- Job: the inboard side of a small robot's thigh. It joins the mounts of a servo to the hip pivot above.
- Datum: the servo's output axis.
- Mounts: flat feet from 14 mm below the axis to 20 above. M3 threads lie 18 mm behind and 46 ahead, 6 above and below the axis.
- Pivot: 85 mm straight above the axis, on a flanged ball bearing 3 × 10 × 4 mm. Its flange, 11.5 across and 1 thick, lies against this part's inner face.
- Just below, another servo's mounts begin 16 mm under the axis.
- Load: up to 85 N along the leg when the hip's sideways drive stalls.
- The same part serves both legs: 20 a year, indoors.

The load runs in the plane of the part, from four screws to one pivot, so a flat plate is enough. It is laser-cut from 1.5 mm 5052, with no bend, and being flat it fits either leg when turned over.

Round the pivot the plate ends in a radius of 9 mm. This leaves 4 mm of metal on each side of the bearing: 85 / (2 × 4 × 1.5) = 7 MPa. The seat is reamed 0.01 mm under the bearing's 10 mm, for a press fit. As the seat is only 1.5 mm long, the flange inside the leg and retaining compound keep bearing and plate square and in place.

At the mounts the plate is 73 mm wide, which covers both feet, and it narrows toward the pivot. Its lower edge stops 13.5 mm below the axis, 2.5 clear of the next servo's mounts. Four holes of 3.4 mm take the M3 screws.

The part in build123d (millimetres):

```python
"""Inner thigh plate."""

from math import acos, atan2, cos, hypot, sin
from build123d import *

SHEET = 1.5
M2, M25, M3 = 2, 2.5, 3
FREE = {M2: 2.4, M25: 2.9, M3: 3.4}  # clearance holes
CORNER = 2
BEARING_D = 10
N7 = 0.01  # a reamed or bored seat is so much under its bearing
BEARING_SEAT = BEARING_D - N7
CASE_L = 56
CASE_NEAR = -14
CASE_PLAY = 0.5
CASE_FAR = CASE_NEAR + CASE_L
LUG_Y = 6
BLOCK_W = 28
BLOCK_T = 6
BLOCK_X = (CASE_NEAR - 4, CASE_FAR + 4)
NEAR, FAR = BLOCK_X[0] - BLOCK_T / 2, BLOCK_X[1] + BLOCK_T / 2  # the blocks' outer faces
REAR, FRONT = NEAR - SHEET, FAR + SHEET  # one sheet's thickness outside those faces: the plate's rear and front edges
HALF = BLOCK_W / 2
LUG_HOLES = [(x, y) for x in BLOCK_X for y in (-LUG_Y, LUG_Y)]  # x, y: in the blocks' tops and feet
BUTTRESS = 20
THIGH = 115
STACK = 30
THIGH_ROD = THIGH - STACK
PIVOT_R, NECK_L, REAR_FLARE, FRONT_FLARE = 9, 26, 50, 6  # a side plate's tip; from the pivot, where its rear edge turns; from the blocks, its front


def pierce(points, d):
    """Holes in the sketch of a plate."""
    with Locations(*points):
        Circle(d / 2, mode=Mode.SUBTRACT)


def outline(*corners):
    """A polygon in a sketch; a corner (u, v, r) is rounded."""
    area = sum(a[0] * b[1] - a[1] * b[0] for a, b in zip(corners, corners[1:] + corners[:1]))
    with BuildSketch() as shape:
        Polygon(*[c[:2] for c in (corners if area > 0 else corners[::-1])], align=None)
        for u, v, r in (c for c in corners if len(c) > 2):
            fillet(shape.vertices().sort_by_distance((u, v, 0))[0], r)
    add(shape.sketch)


def tangent(point, centre, r, side):
    """Where a line from the point touches a circle."""
    du, dv = point[0] - centre[0], point[1] - centre[1]
    a = atan2(dv, du) + side * acos(r / hypot(du, dv))
    return centre[0] + r * cos(a), centre[1] + r * sin(a)


def side_shape(length, side, start, r):
    """A side plate of thigh or shin: x forward, y from the servo's axis to the pivot; the blocks reach to y = side."""
    shoulder = (FRONT, side + FRONT_FLARE)
    outline((REAR, start, r) if r else (REAR, start), (FRONT, start, r) if r else (FRONT, start), (*shoulder, 8), tangent(shoulder, (0, length), PIVOT_R, 1),
            (-PIVOT_R, length), (-PIVOT_R, length - NECK_L, 10), (REAR, length - REAR_FLARE, 10))
    with Locations((0, length)):
        Circle(PIVOT_R)
    pierce([(0, length)], BEARING_SEAT)


length = THIGH_ROD
side = BUTTRESS

with BuildPart() as plate:
    with BuildSketch():
        side_shape(length, side, CASE_PLAY - HALF, CORNER)
        pierce(LUG_HOLES, FREE[M3])
    extrude(amount=SHEET / 2, both=True)

result = plate.part
```
